- Holds one hinge pin of a dryer's door. One block sits above the door's hinge edge and one below; the same piece should serve both.
- Datum: the steel faceplate, and the pin's axis 11.8 mm above it.
- Pin: stainless, M8 thread 48 mm long, screwed in or out to set the door's height, then held by a 4 mm thin nut on the block's outer end. A spanner needs the last 4 mm.
- Faceplate, 4.76 mm thick: two 4 mm dowels standing 7.2 mm proud, 8 mm from the pin's axis, and two M5 threads 18 mm from it. Both pairs are 20 mm apart along the pin.
- The door's edge swings past at a radius of 30 mm round the pin.
- Load: a door of about 2 kg, some 20 N sideways on each pin.
- Beside an 82 °C bowl, with splashes.
- 300 a year.

The pin is turned in its thread whenever the door's height is set. Stainless in stainless can seize there, so the block is acetal, which also doesn't rust. It is milled from plate.

The M8 thread runs through all 36 mm, so a pin can enter from either end and one piece fits above and below. With the nut on, the pin's flats still stand out for the spanner.

Two 4 mm holes, 8 mm deep, fit over the dowels. They place the door, so the screws only clamp. About 3 mm of plastic stays between these holes and the pin's thread.

The block is 21.3 mm high and reaches 28 mm from the pin toward the door. Its top corner there lies √(28² + 9.5²) = 29.6 mm from the axis, inside the door's 30 mm sweep.

The screw heads are sunk and leave 15 mm of plastic under them. M5 × 20 screws then use the faceplate's full thickness.

The model, in FreeCAD:

```python
"""Hinge block."""

import FreeCAD as App
import Part
from FreeCAD import Vector

SLAB = 19.05
PLATE = 4.76
CLEAR = {3: 3.4, 4: 4.5, 5: 5.5, 6: 6.6, 8: 9}
COUNTERBORE = {4: 8, 5: 9.5}
FACEPLATE = 422
FACE = FACEPLATE + PLATE
DOWEL_D = 4
DOOR_Z = 429
HINGE_Z = DOOR_Z + SLAB / 2
HINGE_H = 36
HINGE_W = 38
HINGE_SCREWS = [(18, -10), (18, 10)]
HINGE_GRIP = 15
HINGE_ROUND = 8
HINGE_DOWELS = [(8, -10), (8, 10)]
HINGE_DOWEL_DEPTH = 8
Y, Z = Vector(0, 1, 0), Vector(0, 0, 1)


def drill(shape, places, way, d, depth):
    return shape.cut([Part.makeCylinder(d / 2, depth, Vector(*p), way) for p in places])


def at_z(points, z):
    return [(p[0], p[1], z) for p in points]


def make_hinge_block():
    """The origin lies on the faceplate, under the pin."""
    top = DOOR_Z + SLAB - FACE
    part = Part.makeBox(HINGE_W, HINGE_H, top, Vector(-10, -HINGE_H / 2, 0))
    upper = [e for e in part.Edges if e.CenterOfMass.isEqual(Vector(-10, 0, top), 1e-4)]
    part = part.makeFillet(HINGE_ROUND, upper)
    upright = [
        e
        for e in part.Edges
        if abs(e.CenterOfMass.x - (HINGE_W - 10)) < 1e-4 and abs(e.CenterOfMass.z - top / 2) < 1e-4
    ]
    part = part.makeFillet(3, upright)
    part = drill(part, [(0, -HINGE_H / 2, HINGE_Z - FACE)], Y, 8, HINGE_H)
    part = drill(part, at_z(HINGE_SCREWS, 0), Z, CLEAR[5], top)
    part = drill(part, at_z(HINGE_SCREWS, HINGE_GRIP), Z, COUNTERBORE[5], top)
    part = drill(part, at_z(HINGE_DOWELS, 0), Z, DOWEL_D, HINGE_DOWEL_DEPTH)
    return part.removeSplitter()


result = make_hinge_block()
Part.show(result)
```
